- Supports the fixed end of a compression spring whose other end rides on a crank pin; it must rock with the spring.
- Datum: the rocking axis.
- Spring: outside Ø15, wire 2.2 mm, up to 270 N.
- The seat rocks 20° to each side. Two webs, 16 mm apart and 2.8 mm thick, have Ø4.2 holes on the axis. The housing's two halves meet at the middle of each hole, so the trunnions are laid in from the side.
- A flat guide runs inside the spring. Its tail is 4.4 × 2 mm and ends 30 mm from the crank pin; its wide part ends 8.6 mm from the pin. The tail must stay guided while the pin is 27 to 39 mm from the axis.
- A housing wall stands 4.4 mm behind the axis.
- Greased, indoors. 60,000 a year.

Trunnions, flange and guide sleeve in one small, strong piece suit zinc die casting, parted through the trunnions.

The flange is Ø15.4 and 4 mm thick, so it carries the whole spring and fits between the webs. Its back edge tapers at 35°. With a straight edge, the corner at 20° of tilt would reach 7.7 × sin 20° + 2 × cos 20° = 4.5 mm and touch the wall; the taper brings it to 4.0 mm. The spring also pushes the trunnions back by their play of 0.15 mm, and 0.2 mm is left to the wall with the play taken up. A taper of 25° would leave less than 0.1 mm, too little for a moulded housing.

The trunnions are Ø3.9. Each takes 135 N about 1.7 mm from the flange, or 39 MPa in bending.

The sleeve is Ø9.7, inside the spring's 10.6 mm. It ends 17.5 mm from the axis, which leaves 0.9 mm to the guide's wide part at the shortest position and 8.5 mm of overlap at the longest. The bore narrows from 5.7 to 5.0 mm and just passes the tail's 4.8 mm diagonal.

The model, in OpenSCAD:

```openscad
// Spring seat. Rocks on two trunnions; the guide's tail slides in its sleeve.

$fn = 96;

TOGGLE_Y = 56.7;
SEAT_T = 4;
SEAT_D = 15.4;
WEB_T = 2.8;
eps = 0.01;

REAR_WEB = TOGGLE_Y - SEAT_D / 2 - 0.3 - WEB_T;
FRONT_WEB = TOGGLE_Y + SEAT_D / 2 + 0.3;

// Drafted boss, peg or cored hole, narrowing upwards from d.
module peg(d, depth, angle) {
    cylinder(h = depth, r1 = d / 2, r2 = d / 2 - depth * tan(angle));
}

difference() {
    union() {
        peg(SEAT_D, SEAT_T / 2, 1);
        mirror([0, 0, 1])
            peg(SEAT_D, SEAT_T / 2, 35);  // clears the wall when tilted

        // sleeve
        translate([0, 0, SEAT_T / 2])
            peg(9.7, 15.5, 1);

        // trunnions
        rotate([90, 0, 0])
            cylinder(h = FRONT_WEB + WEB_T - REAR_WEB, r = 1.95, center = true);
    }

    // bore for the guide's tail
    translate([0, 0, -SEAT_T / 2 - eps])
        peg(5.7 + 2 * eps * tan(1), SEAT_T + 15.5 + 2 * eps, 1);
}
```
